- Brings one sauce from a fitting in the deck to a point above a passing ice cream cup.
- Datum: the fitting's axis and the deck's top face.
- The fitting clamps a tube of 7.94 mm (5/16 inch) outside diameter, whose end sits 8 mm below the deck's top. It is the only support available.
- Outlet: 126 mm to one side of the fitting, pointing down.
- The cup's rim passes 162 mm above the deck, with up to 55 mm of ice cream on it.
- A peristaltic pump feeds sauce at low pressure. The tube must come out for washing and be smooth inside.
- Three to a kiosk, 180 a year.

One bent tube has no joint above the food and nothing inside to trap sauce. Stainless 304 with a 1 mm wall leaves a bore of 5.9 mm, and is stiff enough to stand on its fitting alone.

The ice cream can reach 217 mm above the deck. The outlet ends at 263 mm, so 46 mm remain. The tube rises to 297 mm, crosses 126 mm, and turns down for 34 mm so that sauce falls straight instead of running back along the underside.

Both bends have an 18 mm centreline radius, 2.3 times the diameter, which an ordinary bender makes without a mandrel of special shape. After the last bend 16 mm of straight tube remain. The bends lie in one plane, so all three tubes are the same piece, simply turned in their fittings to aim at the cup.

The model, in build123d:

```python
"""Sauce tube. Heights are from the floor under the kiosk: the deck's top face lies at z = 730, and the fitting's axis is x = y = 0."""

from build123d import *

CUT = Mode.SUBTRACT
DECK_Z = 730
SAUCE_D = 7.938
SAUCE_WALL = 1
SAUCE_BEND = 18
SAUCE_PATH = [(0, 0, DECK_Z - 8), (0, 0, 1027), (-126, 0, 1027), (-126, 0, 993)]
corners = SAUCE_PATH
radius = SAUCE_BEND
d = SAUCE_D
wall = SAUCE_WALL

with BuildPart() as part:
    with BuildLine():
        FilletPolyline(*corners, radius=radius)
    with BuildSketch(Plane(corners[0], z_dir=Vector(corners[1]) - Vector(corners[0]))):
        Circle(d / 2)
        if wall:
            Circle(d / 2 - wall, mode=CUT)
    sweep()

result = part.part
```
